In each side of a walking toy, two of these gears turn the cranks of the legs: one leg on the front face, one on the back, half a turn apart. 400,000 a year.

- Driven by a 16-tooth pinion, module 0.9, 20 degrees, at 16.2 mm centres; 1.25 pinion turns for one turn here.
- Runs in the 16 mm windows of two plates, which lie from 2.4 to 5.2 mm on each side of the gear's middle plane. The plates also trap it.
- Carries a 3 mm crank pin on each face, 5 mm off the axis, with a 9.8 mm shank. A child pushes the pins in by thumb, and they must stay in.
- 103 rpm, dry. If a leg jams, 85 mN·m, or 17 N at one pin.
- Gate stubs must keep clear of the mesh.

Twenty teeth at module 0.9 fit the ratio and the centres. The disc is 4.4 mm wide, and at a jam its teeth carry 85/9 = 9.4 N, roughly 8 MPa with a form factor of 0.3. ABS is enough, and moulding makes teeth, bearings and sockets at once.

The hubs are 15.6 mm across and run directly in the plates' windows, so no axle gets in the way of the cranks. A pin hole at 5 mm throw then still has about 1.25 mm of wall outside it.

Both pin holes go right through, so a 9.8 mm shank finds room from either face. Each is clear of the pin except for three V ribs around the middle, 0.15 mm tight, whose tips yield under a thumb's push. I expect a grip of about 22 N, to be tested.

Deep pockets from both faces leave a 1.6 mm web. Three tooth tips, cut back 0.5 mm over half their width, take the gates.

The model, in CadQuery:

```python
"""Crank gear. Its hubs run in the plates' windows; each of the two through holes takes a crank pin, from opposite faces."""

import math
import cadquery as cq

DRAFT = 0.75
CRUSH, CRUSH_H, CRUSH_LAND, CRUSH_RAMP = 0.15, 0.25, 0.05, 0.5
SHARP = 40
SLIP = 0.1
PLAY = 0.2  # a side: round the hubs, and between the disc and each plate
LEAD_IN = 0.3
LAND = 2.8  # the length of a hole that has no draft
GATE_ROOM = 0.5
SIDE_MODULE, PINION_TEETH, CRANK_TEETH, SIDE_BACKLASH = 0.9, 16, 20, 0.16
THROW = 5
PLATE_IN, PLATE_OUT = 2.4, 5.2
PIN_D = 3
CRANK_BORE = 16
SIDE_GEAR_W = 2 * (PLATE_IN - PLAY)
HUB_WALL, CENTRE_HOLE_D, GEAR_WEB = 1.25, 2.6, 1.6
CRANK_RIBS_L = 2.2  # each way from the gear's middle: 22 N on a crank pin
GATED_TEETH = {PINION_TEETH: (0, 6, 10), CRANK_TEETH: (0, 8, 12)}  # where each gear hangs on its frame


def xy(r, angle):
    return r * math.cos(angle), r * math.sin(angle)


def taper(height):
    """What a drafted wall loses over this height."""
    return height * math.tan(math.radians(DRAFT))


def about_z(part, angle):
    return part.rotate((0, 0, 0), (0, 0, 1), angle)


def bore(diameter, mouth, end):
    """The room of a hole along Z: a lead-in at its mouth, draft if it is deep, and a straight land at its end."""
    r, way, slope = diameter / 2, math.copysign(1, end - mouth), max(abs(end - mouth) - LEAD_IN - LAND, 0)
    wide = r + taper(slope)
    throat = [(r, end - way * LAND)] if slope else []
    return turned([(0, mouth), (wide + LEAD_IN, mouth), (wide, mouth + way * LEAD_IN), *throat, (r, end), (0, end)])


def crush_ribs(diameter, nose, end, angle=SHARP):
    """Three V ribs along Z, with a ramp at their nose, that a pin of this diameter flattens as it goes in."""
    tip, slope, ramp = (diameter - CRUSH) / 2, math.tan(math.radians(angle / 2)), math.copysign(CRUSH_RAMP, end - nose)
    half_w = CRUSH_LAND / 2 + CRUSH_H * slope
    base = cq.Workplane("XY", origin=(0, 0, nose))
    rib = (
        base.polyline([(tip - CRUSH_LAND / 2 / slope, 0), (tip + CRUSH_H, -half_w), (tip + CRUSH_H, half_w)])
        .close()
        .extrude(end - nose)
        .cut(cq.Workplane("XY", origin=(0, 0, nose)).circle(tip).extrude(end - nose))
        .cut(turned([(0, nose), (tip + 0.9 * CRUSH_H, nose), (tip - 0.9 * CRUSH_H, nose + 2 * ramp), (0, nose + 2 * ramp)]))
    )
    return about_z(rib, 90).union(about_z(rib, 210)).union(about_z(rib, 330))


def socket(diameter, mouth, end, ribs_l):
    """The room of a hole along Z that guides a pin of this diameter, and grips it between ribs that run to its end."""
    return bore(diameter + SLIP, mouth, end).cut(crush_ribs(diameter, end - math.copysign(ribs_l, end - mouth), end))


def hub(diameter, start, end):
    """A drafted journal along Z, with a lead-in at its end."""
    way, r = math.copysign(1, end - start), diameter / 2 - taper(abs(end - start) - LEAD_IN)
    return turned([(0, start), (diameter / 2, start), (r, end - way * LEAD_IN), (r - LEAD_IN, end), (0, end)])


def turned(profile):
    """A profile of (radius, z) revolved about Z."""
    return cq.Workplane("XZ").polyline(profile).close().revolve(360, (0, 0, 0), (0, 1, 0))


def gear_outline(module, teeth, backlash, shift=0, inset=0):
    """Involute teeth of 20 degrees, the first on +X; inset is what draft takes off all round."""
    pitch_r, alpha = module * teeth / 2, math.radians(20)
    base_r, tip_r, root_r = pitch_r * math.cos(alpha), pitch_r + module * (1 + shift) - inset, pitch_r - module * (1.25 - shift) - inset

    def half_angle(r):
        roll = math.acos(min(base_r / r, 1))
        thickness = module * (math.pi / 2 + 2 * shift * math.tan(alpha)) - backlash / 2 - 2.2 * inset
        return thickness / (2 * pitch_r) + math.tan(alpha) - alpha - math.tan(roll) + roll

    flank = [(r, half_angle(r)) for r in (base_r + (tip_r - base_r) * f for f in (0, 0.15, 0.4, 0.7, 1))]
    foot = half_angle(base_r)
    pitch = 2 * math.pi / teeth
    outline = cq.Workplane("XY").moveTo(*xy(root_r, -foot))
    for tooth in range(teeth):
        turn = tooth * pitch
        outline = (
            outline.lineTo(*xy(base_r, turn - foot))
            .spline([xy(r, turn - half) for r, half in flank[1:]], includeCurrent=True)
            .threePointArc(xy(tip_r, turn), xy(tip_r, turn + flank[-1][1]))
            .spline([xy(r, turn + half) for r, half in flank[-2::-1]], includeCurrent=True)
            .lineTo(*xy(root_r, turn + foot))
            .threePointArc(xy(root_r, turn + pitch / 2), xy(root_r, turn + pitch - foot))
        )
    return outline.close().val()


def gate_radius(teeth):
    return SIDE_MODULE * (teeth / 2 + 1) - GATE_ROOM


def side_teeth(teeth):
    """A side gear's toothed disc, drafted from its middle to both faces. Three tips are cut back over half their width, for the gates' stubs."""
    outlines = [
        gear_outline(SIDE_MODULE, teeth, SIDE_BACKLASH, inset=taper(abs(level))).moved(cq.Location((0, 0, level)))
        for level in (-SIDE_GEAR_W / 2, 0, SIDE_GEAR_W / 2)
    ]
    disc = cq.Workplane(obj=cq.Solid.makeLoft(outlines, True))
    gate = (
        cq.Workplane("XY")
        .box(2 * GATE_ROOM, 2 * SIDE_MODULE, SIDE_GEAR_W, centered=(False, True, False))
        .translate((gate_radius(teeth), 0, 0))
    )
    for tooth in GATED_TEETH[teeth]:
        disc = disc.cut(about_z(gate, 360 * tooth / teeth))
    return disc


hub_d, core_depth = CRANK_BORE - 2 * PLAY, PLATE_OUT - GEAR_WEB / 2
cores = (
    cq.Sketch()
    .circle(hub_d / 2 - HUB_WALL)
    .parray(THROW, 0, 360, 4)
    .circle(PIN_D / 2 + HUB_WALL, mode="s")
    .reset()
    .circle(CENTRE_HOLE_D / 2 + HUB_WALL, mode="s")
    .parray(THROW, 90, 360, 2)
    .circle(PIN_D / 2)
    .reset()
    .circle(CENTRE_HOLE_D / 2)
)

gear = about_z(side_teeth(CRANK_TEETH), 180 / CRANK_TEETH)
for way in (1, -1):
    gear = gear.union(hub(hub_d, way * SIDE_GEAR_W / 2, way * PLATE_OUT))
    pin_room = socket(PIN_D, way * PLATE_OUT, 0, CRANK_RIBS_L).translate((THROW, 0, 0))
    for angle in (0, 180):
        gear = gear.cut(about_z(pin_room, angle))
    inward = cq.Plane(origin=(0, 0, way * PLATE_OUT), xDir=(1, 0, 0), normal=(0, 0, -way))
    gear = gear.cut(cq.Workplane(inward).placeSketch(cores).extrude(core_depth, taper=DRAFT))

result = gear
```
